The last gear of a steering servo drives the horn directly. z = 0 is the lower face of its teeth.

- Driven 2.5:1 by a 10-tooth pinion: module 0.5, 20°, shift +0.25, tip 6.2 mm, 8.75 mm away, z = 1.6 to 5.6.
- Turns on a 4 mm post up to z = 3.6, and in a 6.065 mm bush from z = 7.2 to 9.7. Below z = 8.8 the bush is open over 80°, toward the pinion's axis.
- Rests on the post's foot, 5.6 mm across, at z = -0.05.
- A 10.95 mm wheel turns on the pinion's axis, z = 5.6 to 8.5.
- Turns a 2 mm sensor shaft, flats 1.4 mm apart, z = 3.7 to 6.4, without play.
- Horn: 25-tooth spline, 5.9 mm across, z = 11 to 15; self-tapping screw for a 1.7 mm pilot, 6 mm deep.
- Must stop at ±100° on ribs 4.75 to 7.25 mm from the axis, above z = 5.6, with faces 1.2 mm beside the radial line.
- Room round the teeth: 13.5 mm.
- Stall 0.34 N·m with 34 N sideways at z = 15; steady 0.11 N·m. Greased.
- 50,000 a year.

Teeth, bearing journal, spline and stop in one moulding avoid any joint that could slip. Unfilled acetal runs well on the post and in the bush.

The ratio gives 25 teeth, 13.1 mm over the tips. At stall they carry 0.34 / 0.00625 = 54 N. I estimate 86 MPa at the notched root against about 93 MPa for a brief overload, so stall has little reserve.

The neighbouring wheel comes within 3.27 mm of the axis. That limits the hub to just over 6 mm, with 0.25 mm of clearance. Below the pinion the teeth carry no load, so a groove 1.6 mm deep cores the wheel there and evens its thickness.

The tab is 2.4 mm wide and reaches 6.2 mm, so it meets the ribs at 100°. Its heel runs 0.1 mm under the bush and keeps the gear down.

Four small ribs in the sensor recess crush by 0.04 mm each on the shaft's flats. Between that recess and the 6.5 mm deep screw hole, 1.8 mm stays solid.

CAD program (CadQuery, mm):

```python
"""Output gear."""

import math
import cadquery as cq

DRAFT = 0.6
BLEND_R = 0.3
LAST_CENTRES = 8.75
MODULE, WHEEL_TEETH, PINION_D, WHEEL_D, WHEEL_SHIFT = 0.5, 25, 6.2, 13.1, -0.25  # the diameters are over the tips, the shift in modules
PRESSURE_ANGLE = 20
WHEEL_ROOT_GAP = 0.15
BACKLASH = 0.03  # in each mesh; with the play of the bores it leaves 1.7 degrees at the output
END_PLAY = 0.1
CLEARANCE = 0.3
GEAR_1_FACE = 0.8
GEAR_2_FACE = 1.3
PINION_4_FACE = 3.7
GEAR_1_Z = 17.7
GEAR_2_Z = OUTPUT_Z = GEAR_1_Z + GEAR_1_FACE + CLEARANCE
PINION_4_Z = GEAR_2_Z + GEAR_2_FACE + CLEARANCE
OUTPUT_FACE = PINION_4_Z + PINION_4_FACE - OUTPUT_Z
GATE_WELL_DEPTH = 0.2
SOCKET_LEAD_IN = 0.15
SPLINE_TEETH, SPLINE_D, SPLINE_ROOT_D, SPLINE_Z, SPLINE_TOP_Z = 25, 5.9, 5.5, 29.4, 33.8
HORN_HOLE_D, HORN_RING_D, HORN_RING_DEPTH, JOURNAL_D, SPLINE_CHAMFER = 1.7, 3.1, 0.1, 6.0, 0.3
HORN_HOLE_DEPTH, GROOVE_R, GROOVE_W, GROOVE_DEPTH, OUTPUT_LEDGE_D = 6.5, 3.7, 1.4, 1.6, 10.7
TAB_W = 2.4
TAB_R = 6.2
THRUST_R = 4.2
BUSH_Z = 26.0
POST_D = 4.0
POST_TOP_Z = 22.4
POST_PLAY = 0.06
POT_SHAFT_D = 2.0
POT_SHAFT_AF = 1.4
POT_TOP_Z = 25.2
KEY_PLAY, KEY_RIB_D, KEY_RIB_PITCH, KEY_CRUSH = 0.16, 0.4, 1.0, 0.04  # four ribs, each crushed on a flat, leave no dead band
POT_PLAY = 0.1


def tan(degrees):
    return math.tan(math.radians(degrees))


def polar(radius, radians):
    return radius * math.cos(radians), radius * math.sin(radians)


def turned(*points):
    """The solid of revolution about Z with a profile of (radius, z) points."""
    return cq.Workplane("XZ").polyline(points).close().revolve(360, (0, 0), (0, 1))


def spur(module, teeth, shift, tip_r, root_r, turn):
    """Outline of an involute spur gear with a tooth at the angle turn; radial flanks below the base circle, and a full round in each root."""
    pitch_r, step = module * teeth / 2, 2 * math.pi / teeth
    base_r = pitch_r * math.cos(math.radians(PRESSURE_ANGLE))
    thickness = module * (math.pi / 2 + 2 * shift * tan(PRESSURE_ANGLE)) - BACKLASH / 2

    def lean(r):
        return math.acos(min(base_r / r, 1))

    def half(r):
        return thickness / (2 * pitch_r) + math.tan(lean(pitch_r)) - lean(pitch_r) - math.tan(lean(r)) + lean(r)

    # The flank ends at foot_r, where the round that reaches down to root_r touches it
    foot_r = root_r
    for _ in range(30):
        gap = step / 2 - half(foot_r)
        foot_r += root_r - foot_r * (math.cos(lean(foot_r)) - math.sin(gap)) / math.cos(gap + lean(foot_r))
    start_r = base_r if base_r > foot_r + module / 10 else foot_r
    radii = [start_r + (tip_r - start_r) * (k / 5) ** 1.5 for k in range(6)]
    foot = half(foot_r)
    outline = cq.Workplane("XY").moveTo(*polar(foot_r, math.radians(turn) - foot))
    for k in range(teeth):
        at = math.radians(turn) + k * step
        rising = [polar(r, at - half(r)) for r in radii]
        falling = [polar(r, at + half(r)) for r in reversed(radii)]
        if foot_r < start_r:
            outline = outline.lineTo(*rising[0])
        outline = (
            outline.spline(rising[1:], includeCurrent=True)
            .threePointArc(polar(tip_r, at), falling[0])
            .spline(falling[1:], includeCurrent=True)
        )
        if foot_r < start_r:
            outline = outline.lineTo(*polar(foot_r, at + foot))
        outline = outline.threePointArc(polar(root_r, at + step / 2), polar(foot_r, at + step - foot))
    return outline.close()


top, spline, journal = SPLINE_TOP_Z - OUTPUT_Z, SPLINE_Z - OUTPUT_Z, BUSH_Z - END_PLAY - OUTPUT_Z
step, shoulder = 2 * math.pi / SPLINE_TEETH, (JOURNAL_D - SPLINE_ROOT_D) / 2
hub_d = JOURNAL_D + 2 * (journal - OUTPUT_FACE) * tan(DRAFT)

# Wheel, cored from below, where it stands out under its pinion, with a ledge for the gate marks
root_r = LAST_CENTRES - PINION_D / 2 - WHEEL_ROOT_GAP * MODULE
gear = spur(MODULE, WHEEL_TEETH, WHEEL_SHIFT, WHEEL_D / 2, root_r, 180 + 180 / WHEEL_TEETH).extrude(OUTPUT_FACE)
groove = (
    cq.Workplane("XY")
    .circle(GROOVE_R + GROOVE_W / 2)
    .circle(GROOVE_R - GROOVE_W / 2)
    .extrude(GROOVE_DEPTH)
    .faces(">Z")
    .edges()
    .fillet(BLEND_R)
)
ledge = cq.Workplane("XY").circle(OUTPUT_LEDGE_D / 2).circle(GROOVE_R - GROOVE_W / 2).extrude(GATE_WELL_DEPTH)
gear = gear.cut(groove).cut(ledge)

# Hub, and journal, whose shoulder leads into the bush
hub = turned(
    (0, OUTPUT_FACE),
    (hub_d / 2, OUTPUT_FACE),
    (JOURNAL_D / 2, journal),
    (JOURNAL_D / 2, spline),
    (JOURNAL_D / 2 - 2 * shoulder, spline + 2 * shoulder),
    (0, spline + 2 * shoulder),
)
hub_foot = cq.selectors.BoxSelector(
    (-hub_d, -hub_d, OUTPUT_FACE - 0.1), (hub_d, hub_d, OUTPUT_FACE + 0.1), boundingbox=True
)
gear = gear.union(hub).edges("%CIRCLE").edges(hub_foot).fillet(BLEND_R) if False else gear.union(hub).edges(
    cq.selectors.BoxSelector(
        (-hub_d / 2 - 0.1, -hub_d / 2 - 0.1, OUTPUT_FACE - 0.1),
        (hub_d / 2 + 0.1, hub_d / 2 + 0.1, OUTPUT_FACE + 0.1),
        boundingbox=True,
    )
).fillet(BLEND_R)

# Stop tab, whose heel runs under the bush and keeps the gear down
for reach, z in ((TAB_R, BUSH_Z - CLEARANCE), (THRUST_R, BUSH_Z - END_PLAY)):
    height = z - OUTPUT_Z - OUTPUT_FACE
    tab = (
        cq.Workplane("XY", origin=(0, 0, OUTPUT_FACE))
        .box(reach, TAB_W, height, centered=(False, True, False))
        .intersect(cq.Workplane("XY", origin=(0, 0, OUTPUT_FACE)).circle(reach).extrude(height))
    )
    gear = gear.union(tab)

# Spline
teeth = cq.Workplane("XY", origin=(0, 0, spline)).moveTo(*polar(SPLINE_ROOT_D / 2, -0.5 * step))
for k in range(SPLINE_TEETH):
    teeth = teeth.threePointArc(polar(SPLINE_D / 2, k * step), polar(SPLINE_ROOT_D / 2, (k + 0.5) * step))
teeth = teeth.close().extrude(top - spline)
chamfer = turned(
    (SPLINE_D / 2 - SPLINE_CHAMFER, top),
    (SPLINE_D / 2 + SPLINE_CHAMFER, top - 2 * SPLINE_CHAMFER),
    (SPLINE_D / 2 + SPLINE_CHAMFER, top),
)
gear = gear.union(teeth.cut(chamfer))
horn_hole = turned(
    (0, top - HORN_HOLE_DEPTH),
    (HORN_HOLE_D / 2, top - HORN_HOLE_DEPTH),
    (HORN_HOLE_D / 2, top - HORN_RING_DEPTH - SOCKET_LEAD_IN),
    (HORN_HOLE_D / 2 + SOCKET_LEAD_IN, top - HORN_RING_DEPTH),
    (HORN_RING_D / 2, top - HORN_RING_DEPTH),
    (HORN_RING_D / 2, top),
    (0, top),
)
gear = gear.cut(horn_hole)

# Bore for the post and keyed recess for the potentiometer's shaft
bore_r, bore_top = (POST_D + POST_PLAY) / 2, POST_TOP_Z + CLEARANCE - OUTPUT_Z
bore = turned((0, 0), (bore_r + SOCKET_LEAD_IN, 0), (bore_r, SOCKET_LEAD_IN), (bore_r, bore_top), (0, bore_top))
recess_top = POT_TOP_Z + CLEARANCE - OUTPUT_Z
ribs = (
    cq.Workplane("XY")
    .rarray(KEY_RIB_PITCH, POT_SHAFT_AF + KEY_RIB_D - 2 * KEY_CRUSH, 2, 2)
    .circle(KEY_RIB_D / 2)
    .extrude(recess_top)
)
recess = (
    cq.Workplane("XY")
    .circle((POT_SHAFT_D + POT_PLAY) / 2)
    .extrude(recess_top)
    .intersect(cq.Workplane("XY").rect(POST_D, POT_SHAFT_AF + KEY_PLAY).extrude(recess_top))
    .cut(ribs)
)
result = gear.cut(bore).cut(recess)
```
